A site robot carries a slide-on tool pack on each side wall, and this piece is the rail that it slides down onto. Heights are from the pack's lower end, on its centre line: the pack is 113 high, 75 wide and 64 mm deep with its slide, a T that starts at 40 mm, with lips 52 wide and 4.7 thick on a neck 45 wide and 5 long. A contact block 28 wide passes into the wall at 40 to 46 mm; a latch 20 wide bites 1.5 mm deep at 98 mm; the wall has M3 nuts 18 mm to each side at 54 and 92 mm, and ends at 107 mm. If the pack catches a door frame, 135 N acts along the wall at its outer face. We need 40 a year, for gloved hands and dust.

The pack dictates the groove; the dock has to guide it, stop it and hold it against a knock. It is printed in PA12 from powder, which slides well and makes the undercut groove without a tool.

The groove has 0.3 mm of play and ends on a ledge at 40 mm, which carries the pack. At the top its mouth opens by 2 mm on every side over 6 mm, so that a gloved hand finds it. Behind the groove is a web of 8 mm, with a window for the contacts and a notch 3 mm deep for the latch. The countersunk screws lie 2 mm below the sliding face.

The knock turns the pack with 135 x 59 = 8 N m, which pulls on one lip with about 160 N. The dock's lips are 4.4 mm thick and loaded 2 mm from their root, so over 60 mm of length they see under 2 MPa. The side walls that carry them are 4.7 mm thick and take the push itself: 135 x 7.5 / (60 x 4.7² / 6) = 5 MPa.

The latch's notch ends at 98.6 mm, 0.6 mm above the tooth. A powder print strays by about 0.3 mm over the 58 mm from the ledge, so with a gap of only 0.2 mm the latch might fail to snap in; this one keeps at least 0.3 mm. A closed ledge would hold the grit that falls into the groove, and the grit would lift the pack. So an opening of 4 x 5.3 mm leads down through the ledge under each lip of the slide, in the corners that a brush doesn't reach. Between the openings the ledge carries the pack, and is wiped clean from the front.

The part in FreeCAD (millimetres):

```python
"""Battery dock."""

import FreeCAD as App
import Part
from FreeCAD import Vector

BODY_H = 105
PACK_Z = -2
DOCK_T, DOCK_HALF, DOCK_LOW, DOCK_LEDGE, DOCK_FLARE = 8, 31, 30, 40, (2, 6)  # the mouth opens 2 on every side over 6
PACK_BACK = DOCK_T + 10
RAIL_HALF, RAIL_NECK, RAIL_STEP, RAIL_PLAY = 26, 22.5, DOCK_T + 5, 0.3
DOCK_SCREWS, DOCK_SEAT = [(y, z) for y in (-18, 18) for z in (54, 92)], DOCK_T - 2
CONTACT_NECK = 14
CONTACT_H = 6
LATCH_HALF = 10
LATCH_TOOTH = 98
GRIT_WAY = 4  # width of the openings through the ledge
CLEARANCE = {2: 2.4, 2.5: 2.9, 3: 3.4, 4: 4.5, 5: 5.5, 6: 6.6}
SUNK_HEAD = 2.24  # times the thread, ISO 10642


def block(x0, x1, y0, y1, z0, z1):
    corner = Vector(min(x0, x1), min(y0, y1), min(z0, z1))
    return Part.makeBox(abs(x1 - x0), abs(y1 - y0), abs(z1 - z0), corner)


def holes(d, low, high, spots):
    """Rods along x at spots (y, z)."""
    return [Part.makeCylinder(d / 2, high - low, Vector(low, y, z), Vector(1, 0, 0)) for y, z in spots]


def countersunk(d, mouth, end, spots):
    """Through holes for ISO 10642 heads."""
    depth = (SUNK_HEAD * d - CLEARANCE[d]) / 2
    heads = [
        Part.makeCone(SUNK_HEAD * d / 2, CLEARANCE[d] / 2, depth, Vector(mouth, y, z), Vector(-1, 0, 0))
        for y, z in spots
    ]
    return holes(CLEARANCE[d], end, mouth, spots) + heads


def rail_section(play, z):
    """The pack's T-shaped slide, grown by play."""
    near, step, lip, neck = DOCK_T + 0.3 - play, RAIL_STEP + play, RAIL_HALF + play, RAIL_NECK + play
    corners = [(near, -lip), (step, -lip), (step, -neck), (PACK_BACK, -neck), (PACK_BACK, neck), (step, neck), (step, lip), (near, lip)]
    return Part.makePolygon([Vector(x, y, z) for x, y in corners + corners[:1]])


top, (flare, flare_l) = BODY_H - PACK_Z, DOCK_FLARE

dock = block(0, PACK_BACK - RAIL_PLAY, -DOCK_HALF, DOCK_HALF, DOCK_LOW, top)
dock = dock.makeFillet(1, [e for e in dock.Edges if e.BoundBox.XLength > 1])

dock = dock.cut(Part.Face(rail_section(RAIL_PLAY, DOCK_LEDGE)).extrude(Vector(0, 0, top - DOCK_LEDGE)))
dock = dock.cut(Part.makeLoft([rail_section(RAIL_PLAY, top - flare_l), rail_section(RAIL_PLAY + flare, top)], True, True))

cuts = [
    block(0, DOCK_T, -CONTACT_NECK - RAIL_PLAY / 2, CONTACT_NECK + RAIL_PLAY / 2, DOCK_LEDGE, DOCK_LEDGE + CONTACT_H + RAIL_PLAY),  # window for the contact block
    block(DOCK_T - 3, DOCK_T, -LATCH_HALF - 1, LATCH_HALF + 1, LATCH_TOOTH - 7, LATCH_TOOTH + 0.6),  # notch for the latch; the print strays by 0.3
]
for s in (-1, 1):  # grit falls out under the slide's lips
    cuts.append(block(DOCK_T, RAIL_STEP + RAIL_PLAY, s * (RAIL_HALF + RAIL_PLAY - GRIT_WAY), s * (RAIL_HALF + RAIL_PLAY), DOCK_LOW, DOCK_LEDGE))
cuts += countersunk(3, DOCK_SEAT, 0, DOCK_SCREWS)
cuts += holes(7.2, DOCK_SEAT, DOCK_T, DOCK_SCREWS)
for tool in cuts:
    dock = dock.cut(tool)

result = dock.removeSplitter()
Part.show(result)
```
